- Clamps a customer's output cable to a copper terminal; 125 A.
- Conductors from 6 AWG to 300 kcmil, copper or aluminium, stripped on site and held by one screw tightened to 31 N m from the front.
- Datum: the M10 bolt through the terminal, which is 30 mm wide and 5 mm thick and ends square 24 mm from the bolt. The cable arrives from beyond that end, parallel to the terminal's face.
- The tightening torque must not turn the lug on its bolt.
- In front there are 82 mm to an earthed cover, of which 25 must stay free. Terminals stand 60 mm apart, with 20 mm between bare parts.
- Quantity: 1200 a year.

Seen from the side, the part is one constant profile: a flat tang, a tall barrel and a hook. I extrude that profile in 6061-T6 and saw it into 30 mm slices, which leaves only drilling, tapping and tin plating.

The hook answers the torque. It drops 4 mm over the terminal's square end with 0.1 mm of play. At the terminal's edge, 15 mm off the bolt's line, 31 N m comes to about 2.1 kN, carried by a lip 5 mm thick.

An 18 mm bore takes the largest conductor and leaves 6 mm of wall each side and 4 below, or 2.8 at the small relief beside the hook. The M16 screw has 22 mm of metal above the bore to thread into, hence the height of 44 mm, well inside the space in front. The tang is 7 mm thick; beside the 10.5 mm bolt hole it carries 0.9 A/mm². The terminal's tin plating keeps the aluminium from corroding against copper under the tang, but not in the bore: there a copper conductor would lie on bare aluminium, which corrodes until the joint runs hot. The lug itself is therefore plated all over with 5 to 8 µm of tin, after drilling and tapping, so that the bore is coated too.

The part in CadQuery (millimetres):

```python
"""Large lug, tin plated all over after drilling and tapping."""

import cadquery as cq

M6 = 6
M8 = 8
M10 = 10
M12 = 12
M16 = 16
LARGE_LUG = dict(w=30, tang=30, tang_t=7, hole_at=12, reach=24, bolt=M10, barrel=30, h=44, bore=18, bore_z=13,  # lug M10, 6 AWG to 300 kcmil
                 screw=M16, screw_l=35, dog_d=12, dog_l=8, socket=10, wire=7, least=2.4, mm2=150, amps=285)
LUG_CORNER, LUG_RUN_OUT = 0.5, 2
LIP_W, LIP_H, LIP_PLAY, LIP_RELIEF_W, LIP_RELIEF_H = 5, 4, 0.1, 3, 1.2
WASHER_BORE = {M6: 6.4, M8: 8.4, M10: 10.5, M12: 13}


def lug_screw_y(lug):
    return lug["tang"] - lug["hole_at"] + lug["barrel"] / 2


def lug_mouth_y(lug):
    return lug["tang"] - lug["hole_at"] + lug["barrel"]


def lug_profile(lug):
    """A lip under the barrel hooks over the terminal's square end, so that the lug can't turn on its bolt."""
    heel, mouth, lip = -lug["hole_at"], lug_mouth_y(lug), lug["reach"] + LIP_PLAY
    step, relief = mouth - lug["barrel"], lip - LIP_RELIEF_W
    hook = [(relief, 0), (relief, LIP_RELIEF_H), (lip, LIP_RELIEF_H), (lip, -LIP_H), (lip + LIP_W, -LIP_H), (lip + LIP_W, 0)]
    return [(heel, 0), *hook, (mouth, 0), (mouth, lug["h"]), (step, lug["h"]), (step, lug["tang_t"]), (heel, lug["tang_t"])]


lug = LARGE_LUG

points = lug_profile(lug)
profile = cq.Sketch().polygon([*points, points[0]]).vertices().fillet(LUG_CORNER)

result = (
    cq.Workplane("YZ")
    .placeSketch(profile)
    .extrude(lug["w"] / 2, both=True)
    .copyWorkplane(cq.Workplane("XY", origin=(0, 0, lug["tang_t"])))
    .hole(WASHER_BORE[lug["bolt"]])
    .copyWorkplane(cq.Workplane("XZ", origin=(0, lug_mouth_y(lug), lug["bore_z"])))
    .circle(lug["bore"] / 2)
    .cutBlind(lug["barrel"] + LUG_RUN_OUT)
    .copyWorkplane(cq.Workplane("XY", origin=(0, lug_screw_y(lug), lug["h"])))
    .hole(lug["screw"], lug["h"] - lug["bore_z"])
)
```
